A braked roller holds back stretch film, and this part is its core. The film runs on a glued rubber sleeve whose surface must be 90 mm across, and pulls with up to 155 N, spread over 500 mm of width. The brake's 7 N m enters at the top end. Turned end pieces with the bearings are welded into both ends and will be made to fit. The roller stands between a floor and a roof 527 mm apart, and the end pieces need about 15 mm of that height in all, outside the core. The machine is used indoors; 400 rollers are built each year.

Plain stock tube does this with one saw cut at each end. I take S235 of 76 mm diameter with a 2 mm wall, which leaves 7 mm of rubber under the 90 mm surface. A solid bar would weigh about 18 kg; the tube weighs 1.9 kg.

Strength doesn't set the wall. The film bends the tube by roughly 160 × 512/8 = 10 N m, little more than 1 MPa. The 2 mm is there for the welds at both ends, which would easily burn through a thinner wall. At 512 mm long it carries the full film width and leaves 15 mm for the end pieces and their running clearance. It stays uncoated, since the rubber is glued on after welding.

The part in FreeCAD (millimetres):

```python
"""Drum tube."""

import FreeCAD as App
import Part
from FreeCAD import Vector

DRUM_D = 76
DRUM_T = 2
DRUM_Z = (690, 1202)

d = DRUM_D
wall = DRUM_T
length = DRUM_Z[1] - DRUM_Z[0]

outer = Part.makeCylinder(d / 2, length)
bore = Part.makeCylinder(d / 2 - wall, length)

result = outer.cut(bore)
Part.show(result)
```
